A strong tension spring in a breaker hooks onto a horizontal steel bar, 20 mm in diameter. This part holds one end of that bar against the inner face of the frame's steel side sheet.

Take the bar's working axis as datum. The spring pulls this end up with 1,500 N, along a line 7 degrees off vertical. For fitting, the end must be free to rise 30 mm along that line, so that the spring can be hooked on slack. An M10 x 50 set screw then presses the bar back down from above and stays there. Its axis lies on the same line, 10 mm in from the sheet.

Room: 20 mm below the datum, 22 mm to either side, and 40 mm inward from the sheet, where the spring begins. Quantity: 2,000 a year.

The bar needs a guide 30 mm long and the screw needs a nut above it. One block with a closed slot does both. It is cut by laser from 20 mm S235 plate, tapped, and welded to the sheet. The plate's thickness puts the thread in its middle, 10 mm from the sheet.

The slot is 20.4 mm wide, 0.2 mm clear on each side, and lets the bar rise 31.2 mm. The screw clamps the bar on the slot's floor, which is 6 mm thick.

The bridge over the slot carries the screw's push. It is 13.8 mm deep, which is also the length of the M10 thread. As a beam of 30 mm span, weakened by the hole, it sees 1,500 x 30 / 4 / 317 mm³ = 35 MPa from the spring. Clamping can add far more, and it also bends the floor, so the screw is tightened with only 3 N m and held by threadlocker. It then presses with about 3,000 N. That adds 71 MPa in the bridge, and puts at most 3,000 x 30 / 4 / 120 mm³ = 188 MPa in the floor, where plate this thick yields at 225 MPa. The legs are 9.8 mm wide. Outside corners of 14 mm radius keep the block compact.

CAD program (OpenSCAD, mm):

```openscad
// Jack block. Its x runs up along the spring. The screw clamps the anchor bar on the slot's floor.

$fn = 96;

WELD_PLAY = 0.1;
ANCHOR_D = 20;
JACK_T = 20;
JACK_W = 40;
JACK_SPAN = [-16, 55];
JACK_TRAVEL = 31;

play = 2 * WELD_PLAY;
eps = 0.01;

module oblong(u0, u1, v0, v1, radius) {
    offset(r = radius) offset(delta = -radius)
        translate([u0, v0]) square([u1 - u0, v1 - v0]);
}

module slot(u0, u1, radius) {
    hull()
        for (u = [u0, u1])
            translate([u, 0]) circle(radius);
}

difference() {
    linear_extrude(JACK_T)
        oblong(JACK_SPAN[0], JACK_SPAN[1], -JACK_W / 2, JACK_W / 2, 14);

    translate([0, 0, -eps])
        linear_extrude(JACK_T + 2 * eps)
            slot(play, JACK_TRAVEL, ANCHOR_D / 2 + play);

    // M10
    translate([JACK_TRAVEL, 0, JACK_T / 2])
        rotate([90, 0, 90])
            cylinder(d = 10, h = JACK_SPAN[1] - JACK_TRAVEL + eps);
}
```
